Where a baggage vehicle's side window meets the body below it, a slot of 2 to 3 mm stays open. It must be covered from outside, one piece per flank.

Datum: x from the vehicle's middle, y rearward from the front axle, z up.

- Window: polycarbonate, outer face x = 822, lower edge z = 1,254.
- Body: top edge z = 1,252 at x = 808, falling outward by 1 in 20 to a rounded rim at x = 840.
- A pillar trim ends at y = 852 and leans forward as it rises.
- Cover the slot from y = 860 or earlier to at least y = 1,900. Stop before y = 2,150, where a removable pane begins.
- Water must run off outward, not stand against the window.
- Full sun, rain, washing; window and body move slightly against each other.
- 120 a year.

Sun, washing and slight movement call for rubber, and EPDM stands weather well. The slot is straight, so one constant section does: an extruded profile cut to length, with no mould.

The section is 28 mm high, and its 10 mm foot ends about 1 mm over the body's edge. Its flat back covers the slot and 26 mm of the window above it, a broad face for bonding. Bonded to the window only, it lets the body slide under the foot.

The outside rises straight for 6 mm and then leans in, until the top is 5 mm thick. This slope leads water outward, and the foot stays 8 mm inside the body's outer face.

A level top would be a ledge 5 mm wide, on which rain running down the window stands against the pane. So the top falls outward by 3 mm: it is 28 mm above the foot's underside at the window, and 25 mm at its outer corner.

It is 1,094 mm long, from y = 856 to 1,950. That leaves 4 mm to the pillar trim and keeps well clear of the removable pane. Both ends are cut square.

The model, in FreeCAD:

```python
"""Rear waist seal. x along the vehicle from the seal's middle, y outward from the window's outer face, z up from the foot's underside (1,252 in the brief)."""

import FreeCAD as App
import Part
from FreeCAD import Vector

WAIST_Y = (385, 2150)
PILLAR_Y = (790, 555)
PILLAR_W = 62

SEAL_SECTION = [(0, 0), (10, 0), (10, 6), (5, 25), (0, 28)]  # the top falls outward, so that no rain stands against the window
SEAL_Y = {"front": (WAIST_Y[0] + 14, PILLAR_Y[0] - 24), "rear": (PILLAR_Y[0] + PILLAR_W + 4, 1950)}
section = SEAL_SECTION
length = SEAL_Y["rear"][1] - SEAL_Y["rear"][0]

points = [Vector(-length / 2, y, z) for y, z in section]
bar = Part.Face(Part.makePolygon(points + points[:1])).extrude(Vector(length, 0, 0))

result = bar
Part.show(result)
```
